- The driving half of a magnetic coupling in a glider's thruster. It turns at 2600 rpm in a dry case.
- Datum: the motor's mounting face, counting aft.
- Motor shaft: 6 mm, ends at 18 mm, with a flat 2.5 mm from its centre. A fixed ring covers the face to 5 mm; four M3 screw heads, 5.5 mm wide at 13 mm radius, stand up to 8 mm.
- Magnet ring to carry: 40 mm outside, 31 mm inside, 24 mm long, from 24.5 to 48.5 mm.
- A fixed cup, 29 mm in diameter, reaches into the magnets; its closed end is at 19 mm and its flange at 50 mm.
- The case's bore is 48 mm.
- Torque: 0.36 N m, and 0.55 when the magnets slip.
- 20 a year.

The magnet ring runs 1 mm from a cup that stands still, so it has to turn true. Its 40.06 mm seat and the 6.02 mm shaft bore are therefore cut in one chucking. The ring is bonded against a step at 24.5 mm, which sets its place along the axis.

The hub is a bell. Its skirt is 46 mm across, 3 mm thick round the magnets and 1 mm clear of the case. The bell's 3 mm floor ends flush with the shaft, 1 mm short of the cup. In front of it a 17 mm boss, 8.5 mm long, runs inside the circle of screw heads and misses them by 1.7 mm. The boss also takes an M4 set screw onto the shaft's flat, where a key can reach it from the side before the motor goes into its case.

No water gets here, so nickel-plated free-cutting steel will do. It machines fast and holds a small thread well.

The part in CadQuery (millimetres):

```python
"""Outer hub. Z points aft from the boss's front end, which lies 6.5 mm aft of the motor's mounting face.
MAGNETS and OUTER_HUB are places along the glider, counted from its nose tip."""

import cadquery as cq

MAGNETS = 2111.5
MAGNET_L = 24
OUTER_MAGNET = (31, 40)
OUTER_HUB = 2093.5

SKIRT = MAGNETS - OUTER_HUB
OUTER_BOSS = 8.5
OUTER_FLOOR = 11.5
OUTER_SCREW = 4.5

END = SKIRT + MAGNET_L
POCKET = OUTER_MAGNET[1] / 2 + 0.03

# (radius, z) points, chamfers included
OUTER_HUB_SECTION = [
    (3.01, 0.3), (3.01 + 0.3, 0),
    (OUTER_BOSS - 0.5, 0), (OUTER_BOSS, 0.5),
    (OUTER_BOSS, OUTER_BOSS),
    (23 - 0.5, OUTER_BOSS), (23, OUTER_BOSS + 0.5),
    (23, END - 0.3), (23 - 0.3, END),
    (POCKET + 0.3, END), (POCKET, END - 0.3),
    (POCKET, SKIRT),
    (17, SKIRT),
    (17, OUTER_FLOOR),
    (3.01, OUTER_FLOOR),
]

hub = cq.Workplane("XZ").polyline(OUTER_HUB_SECTION).close().revolve(360, (0, 0, 0), (0, 1, 0))

# Radial screw hole, through one side of the boss
screw = cq.Workplane("YZ").center(0, OUTER_SCREW).circle(4 / 2).extrude(9)

result = hub.cut(screw)
```
